- One sheet of the 20 mm stack that leads the flux round the rotor of a small two-pole shaded-pole motor, 50 Hz.
- Datum: rotor axis; y points to the coil. Places are x/y in mm.
- Rotor: 30 mm across, running on the datum.
- Bearing frames: 6.46 mm pilots at 24/0 and −24/0 centre them on this sheet; the distance between pilots scatters slightly.
- Coil core: 15 mm wide, with ends of 8 mm radius centred on ±11/37, pressed in. The coil fills x ±16.5 from y 20 outwards.
- Copper rings: wires of 2.5 mm at −8.5/−17 and −14/−10.2, of 2 mm at −17.5/−17 and −16.2/−5.3; a second set is turned by 184°.
- Peak flux: about 0.48 mWb.
- Needed: stacks for 200,000 motors a year.

Alternating flux calls for thin, insulated sheets, so this is coated electrical steel M400-50A, 0.5 mm thick. Forty to a motor make 8 million a year, so it comes from a progressive die.

The bore is 30.6 mm, which leaves an air gap of 0.3 mm. One pilot hole is round, 6.5 mm. The other is a slot 0.4 mm longer, so that scatter in the pilots' distance can't jam them. Bore, hole and slot are punched in one stroke, because their places set the gap.

The arms beside the coil are 13.5 mm wide. Over a 20 mm stack they carry 0.48 mWb at about 1.8 T. At the foot of the right arm the hole for a copper ring leaves 12.7 mm, so for a short way the flux density there rises to about 1.9 T. Two notches thin the ring between the poles to 1.5 mm. These bridges saturate, and the rest of the flux has to cross the rotor, while the sheet stays in one piece.

Four pressed-down locks hold each sheet to the next, so the stack needs no rivets.

The part in FreeCAD (millimetres):

```python
"""Stator lamination."""

import FreeCAD as App
import Part
from FreeCAD import Vector

SHEET = 0.5
STATOR_W = 60
STATOR_FRONT = -17.5
STATOR_BACK = 44.5
STATOR_CHAMFERS = (7.5, 4.5)
ARM_X, YOKE_Y = 16.5, 17.5
CORE_Y = 37
KEY_R = 8
KEY_DEPTH = 2.5
ROTOR_D = 30
AIR_GAP = 0.3
STUD_X = 24
STATOR_HOLE = 4.2
PILOT_HOLE = 6.5
PILOT_SLOT = 0.4  # the left hole is so much longer than wide, and takes up the scatter of the pilots' distance
SPARE_HOLES = (((-23, 37), STATOR_HOLE), ((23, 37), STATOR_HOLE), ((24.5, 12), 3))
STATOR_LOCKS = ((-23.5, -10.5, -45), (23.5, -10.5, 45), (-23.5, 30, 90), (23.5, 30, 90))
LOCK_L, LOCK_W, LOCK_H = 5.5, 1.3, 0.3
LOCK_GRIP = 0.02  # a lock's peg is so much wider than its pit
THICK_RING = (2.5, (-8.5, -17), (-14, -10.2))  # wire, outer leg, inner leg
THIN_RING = (2, (-17.5, -17), (-16.2, -5.3))
RING_ANGLES = (0, 184)  # the 4 degrees past a half turn keep the rear pair's cut into the arm, which carries the whole flux, down to 0.8 mm

STUDS = [(-STUD_X, 0), (STUD_X, 0)]
Z_AXIS = Vector(0, 0, 1)


def disc(x, y, r):
    return Part.makeCylinder(r, SHEET, Vector(x, y, 0))


def slot(x, y, length, width):
    """A slot along x, as thick as the sheet."""
    r = width / 2
    c = (length - width) / 2
    a, b = Vector(x - c, y - r, 0), Vector(x + c, y - r, 0)
    d, e = Vector(x + c, y + r, 0), Vector(x - c, y + r, 0)
    wire = Part.Wire([
        Part.LineSegment(a, b).toShape(),
        Part.Arc(b, Vector(x + c + r, y, 0), d).toShape(),
        Part.LineSegment(d, e).toShape(),
        Part.Arc(e, Vector(x - c - r, y, 0), a).toShape(),
    ])
    return Part.Face(wire).extrude(Vector(0, 0, SHEET))


def stator_plan():
    w, (front, back) = STATOR_W / 2, STATOR_CHAMFERS
    right = [(w - front, STATOR_FRONT), (w, STATOR_FRONT + front), (w, STATOR_BACK - back), (w - back, STATOR_BACK),
             (ARM_X, STATOR_BACK), (ARM_X, YOKE_Y)]
    left = [(-x, y) for x, y in reversed(right)]
    points = [Vector(x, y, 0) for x, y in right + left]
    plan = Part.Face(Part.makePolygon(points + points[:1])).extrude(Vector(0, 0, SHEET))
    plan = plan.makeFillet(0.5, [e for e in plan.Edges if e.BoundBox.ZLength > SHEET / 2])

    seat_x = ARM_X + KEY_DEPTH - KEY_R
    seats = [disc(x, CORE_Y, KEY_R) for x in (-seat_x, seat_x)]  # seats of the core
    notches = [disc(-2, STATOR_FRONT - 0.2, 1), disc(2, YOKE_Y + 0.2, 1)]  # notches that part the poles
    pilot = slot(*STUDS[0], PILOT_SLOT + PILOT_HOLE, PILOT_HOLE)
    for tool in seats + notches + [pilot]:
        plan = plan.cut(tool)
    return plan


def lock(width):
    """A trapezium that hangs from z = 0 and narrows by 45 degrees a side."""
    y = -width / 2
    points = [Vector(-LOCK_L / 2, y, 0), Vector(LOCK_L / 2, y, 0),
              Vector(LOCK_L / 2 - LOCK_H, y, -LOCK_H), Vector(-LOCK_L / 2 + LOCK_H, y, -LOCK_H)]
    return Part.Face(Part.makePolygon(points + points[:1])).extrude(Vector(0, width, 0))


STATOR_HOLES = [((0, 0), ROTOR_D + 2 * AIR_GAP), (STUDS[1], PILOT_HOLE), *SPARE_HOLES]

sheet = stator_plan()
for (x, y), d in STATOR_HOLES:
    sheet = sheet.cut(disc(x, y, d / 2))

for d, *legs in (THICK_RING, THIN_RING):
    for angle in RING_ANGLES:
        for x, y in legs:
            sheet = sheet.cut(disc(x, y, d / 2 + 0.05).rotated(Vector(0, 0, 0), Z_AXIS, angle))

for x, y, angle in STATOR_LOCKS:  # the lowest sheet has pegs too, where a stacking die pierces it
    peg = lock(LOCK_W + LOCK_GRIP)
    peg.Placement = App.Placement(Vector(x, y, 0), App.Rotation(Z_AXIS, angle))
    pit = lock(LOCK_W)
    pit.Placement = App.Placement(Vector(x, y, SHEET), App.Rotation(Z_AXIS, angle))
    sheet = sheet.fuse(peg).cut(pit)

result = sheet.removeSplitter()
Part.show(result)
```
